- Carries one end of the pin on which a pair of heavy wheels rocks; 80 a year.
- Datum: the pin's axis. The plate that the lug hangs from is 138 mm above it.
- Pin: Ø89.8, fixed in the lug. It has a 12.5 mm blind hole in its underside, at the middle of the lug's thickness, for locking it.
- The rocking frame's bush flange runs 1 mm off the lug's inner face.
- The frame's side plates leave 220 mm between them, and tilt 3° either way.
- Worst load, in an emergency stop: 230 kN from the plate down onto the pin, with 88 kN along the pin against the inner face.
- Road dirt and water.

The push along the pin decides the thickness, not the weight. 88 kN acting 138 mm below the plate bends the lug's root with 12.1 kN m. A section 150 mm wide and 60 thick takes that at 135 MPa, well inside S355. The pin's own load gives only 230,000 / (90 x 60) = 43 MPa in the bore.

The 150 mm width leaves 30 mm of steel round the 90 mm bore and 35 mm to the side plates, enough for their tilt. The lower end is rounded about the pin.

It is flame cut, and bored after welding so that both lugs of a pair line up. An M12 thread comes up from below into the pin's hole, with a flat 3 mm deep for the screw's head. Four 9 mm holes are for clamping.

The model, in CadQuery:

```python
"""Hinge lug."""

import cadquery as cq

PIN_Z = 410
SEAT_UNDER = 548
LUG_T = 60
LUG_R = 75
PIN_D = 90
TOOLING_D = 9  # holes by which plates are clamped for milling and hung for painting


def make_hinge_lug():
    top = SEAT_UNDER - PIN_Z
    lug = (
        cq.Workplane("XY")
        .moveTo(-LUG_R, 0)
        .threePointArc((0, -LUG_R), (LUG_R, 0))
        .lineTo(LUG_R, top)
        .lineTo(-LUG_R, top)
        .close()
        .extrude(LUG_T)
        .faces(">Z")
        .workplane(origin=(0, 0, 0))
        .hole(PIN_D)
        .pushPoints([(x, y) for x in (-55, 55) for y in (60, 110)])
        .hole(TOOLING_D)
    )
    # seat of the lock screw
    seat = cq.Workplane("XY").moveTo(0, -LUG_R - 2).rect(30, 10).extrude(LUG_T)
    # M12
    screw = (
        cq.Workplane("XZ", origin=(0, -LUG_R, LUG_T / 2))
        .circle(12 / 2)
        .extrude(-LUG_R)
    )
    return lug.cut(seat).cut(screw)


result = make_hinge_lug()
```
